- One of three like joists that carry a crane's lifting platform lengthwise, past gaps where nothing else above them is continuous.
- Datum: one end of the platform, and the plane on which the forks lie (the joist's top).
- End beams, 50 thick, stand on the joists at both ends, from 0 to 50 and from 5,940 to 5,990. The lifting chains pull 91 beyond each end.
- The joists stand side by side at 195 pitch, and a shallower joist, also 100 wide, lies 195 further out on each side; fork mountings, up to 95 wide, fit between that and the outer two of the three.
- Load: 25.3 kN at each fork, 1,355 and 4,635 along; the forks push it out by up to 910 to either side. With the platform's own weight, about 45 kN m on the three together.
- A junction box stands on the middle joist's top at mid-length, on two M6 screws 264 apart. In a joist beside it, one of the same two threads takes the platform's earth lug.
- Both ends are closed by welded caps. 60 a year.

Each joist must take about 15 kN m over six metres without a break. The 195 pitch and the 95 mm fork mountings limit its width to 100, so the strength has to come from depth. There is free space below.

I choose S355 hollow section, 100 × 200 × 8. Its section modulus is about 220 cm³, which gives 68 MPa while the three share the load evenly, and about 80 MPa when it is pushed right out to one side; S355 bears both with ease. Stiffness matters more: the two fork loads bend it by about 11 mm at mid-length, which is already visible. A closed section also resists twist when a load is pushed out to one side.

The joist is one sawn length of 5,990, with no splice. Two M6 threads in the top wall, 132 either side of the middle, take the junction box; 8 mm of wall holds them. All three joists are drilled alike, so none can be fitted in the wrong place. A 6 mm vent underneath serves the welding of the caps.

The part in build123d (millimetres):

```python
"""Deep joist."""

import functools
from build123d import *

TUBE_CORNER = 1.5  # outer corner radius, in walls
VENT_D, VENT_AT = 6, 40  # vent of a tube that is welded shut
STACKER_L = 7650
END_BAR = (50, 150)
DEEP_TUBE = (100, 200, 8)
YOKE_X, YOKE_T, SHIM_T = 760, END_BAR[0], 20  # the bar that hangs on the chains beyond each end of the platform: its distance from the crane's end, its thickness, and the shim between it and the end beam
PLATFORM_END = YOKE_X + YOKE_T + SHIM_T
JOIST_L = STACKER_L - 2 * PLATFORM_END
JUNCTION_SCREWS = (-132, 132)
PITCH = {5: 0.8, 6: 1, 8: 1.25, 10: 1.5, 12: 1.75, 14: 2, 16: 2, 20: 2.5}
S355 = "structural steel S355"
WHITE = "#e8e8e6 paint"
BOTTOM = (Align.CENTER, Align.CENTER, Align.MIN)
pieces = {}


def piece(name, **facts):
    """Enters a piece in the parts list; its shape is built once."""
    def enter(function):
        function = functools.cache(function)
        function.title, pieces[name] = name, facts
        return function
    return enter


def made(name, material, finish):
    return piece(name, folder=name.lower().replace(" ", "_"), material=material, finish=finish)


def wall_hole(section, face, along, d, across=0, through=False, tap=None):
    """A hole into one face ("+X", "-Y", ...) of a tube that lies along Z: through its near wall, or through both."""
    sign, k = (1 if face[0] == "+" else -1), "XY".index(face[1])
    at, way = [across, across, along], [0, 0, 0]
    at[k], way[k] = sign * section[k] / 2, -sign
    return {"at": at, "along": way, "d": d, "depth": section[k] if through else section[2], "pitch": tap}


def vent(section, face="-Y"):
    return wall_hole(section, face, VENT_AT, VENT_D)


def tube(section, length, holes=()):
    """A sawn length of hollow section along Z, with its drilled holes."""
    w, h, wall = section
    with BuildPart() as p:
        with BuildSketch():
            RectangleRounded(w, h, TUBE_CORNER * wall)
            RectangleRounded(w - 2 * wall, h - 2 * wall, (TUBE_CORNER - 1) * wall, mode=Mode.SUBTRACT)
        extrude(amount=length)
        for hole in holes:
            with Locations(Plane(hole["at"], z_dir=hole["along"])):
                Cylinder(hole["d"] / 2, hole["depth"], align=BOTTOM, mode=Mode.SUBTRACT)
    return p.part


DEEP_JOIST_HOLES = [vent(DEEP_TUBE), *(wall_hole(DEEP_TUBE, "+Y", JOIST_L / 2 + x, 6, tap=PITCH[6]) for x in JUNCTION_SCREWS)]


@made("Deep joist", S355, WHITE)
def make_deep_joist():
    """Runs unbroken from end beam to end beam. Lies along Z from the platform's end, with +Y up; its top, on whose plane the forks lie, is at Y = 100."""
    return tube(DEEP_TUBE, JOIST_L, DEEP_JOIST_HOLES)


result = make_deep_joist()
```
